- Passes the lift of a cam-driven roller down to a sliding plate that shuts a pair of sealing jaws, 36 times a minute.
- Datum: the rear of two 9 mm holes across a tab, 20 mm square, that runs level from the plate's rear edge. The other hole is 22 mm ahead. M8 screws, 30 mm long, come from the tab's far side.
- The roller is 32 mm across and 14 mm wide. Its axis is 11 mm ahead and 310 mm above, 2 mm further back at peak load. It lies beside the tab's face, on this part's side.
- A spring pulls straight down with up to 290 N. Its 10 mm pin belongs 8 mm ahead and 28 mm below.
- Fixed beams begin 54 mm ahead.
- Peak lift: 1.5 kN.
- Greasy, closed cabinet. 12 a year.

A flat hook does this. Its nose lies over the roller, its strap runs down in front, and its foot is screwed to the tab. The spring keeps the hook on the roller, so nothing is needed below it.

The strap stands 29 to 49 mm ahead of the datum. That is 2 mm clear of the roller's front and 5 mm short of the beams. It is loaded off centre, by 30 mm at the peak. In a section of 20 by 12 mm, 1,500 × 30 / 800 gives 56 N/mm², plus 6 N/mm² of pull.

I choose 12 mm C45 plate, laser-cut. It covers most of the roller's width, and its edge stands up to the rolling better than mild steel would. The foot has two M8 threads, in which the screws hold over 10 mm, and a 10 mm hole for the pressed spring pin, almost under the roller, so the pull does not tilt the plate.

CAD program (CadQuery, mm):

```python
"""Long hanger. x runs forward and z up. The datum, the rear screw hole, is at x = -126, z = 0; the tab lies against the face at y = 6."""

import cadquery as cq

ROLLER = 32
CAM_PIVOT = (-460, 1050)
TIP_ARM = 345
SPRING_X = -118
POST_D = 10
HANGER_X = (-97, -77)
HANGER_SCREWS = (-126, -104)
POST_DROP = 28
JAW_Z = 845
LINK_THICK = 12
ROLLER_AT = 75
OUTER_ARM = 180

YOKE_Z = JAW_Z - OUTER_ARM
SHUT_Z = YOKE_Z + ROLLER_AT  # height of the outer pair's sliding plate in the machine, with the jaws shut, at mid-stroke

(back, front), roller = HANGER_X, CAM_PIVOT[1] - SHUT_Z
hook, heel, nose = roller + ROLLER / 2, HANGER_SCREWS[0] - 11, CAM_PIVOT[0] + TIP_ARM - 20

# (x, z, corner radius)
corners = [
    (heel, -POST_DROP - 15, 12),
    (SPRING_X + 15, -POST_DROP - 15, 12),
    (front, -12, 4),
    (front, hook + 17, 10),
    (nose, hook + 14, 4),
    (nose, hook, 0),
    (back, hook, 4),
    (back, 20, 10),
    (heel, 12, 4),
]

p = (
    cq.Workplane("XZ")
    .polyline([(x, z) for x, z, radius in corners])
    .close()
    .extrude(LINK_THICK / 2, both=True)
)
for x, z, radius in corners:
    if radius:
        p = p.edges("|Y").edges(cq.selectors.NearestToPointSelector((x, 0, z))).fillet(radius)

holes = (
    cq.Workplane("XZ")
    .pushPoints([(x, 0) for x in HANGER_SCREWS])
    .circle(8 / 2)
    .extrude(LINK_THICK, both=True)
)
post_hole = (
    cq.Workplane("XZ")
    .center(SPRING_X, -POST_DROP)
    .circle(POST_D / 2)
    .extrude(LINK_THICK, both=True)
)

result = p.cut(holes).cut(post_hole)
```
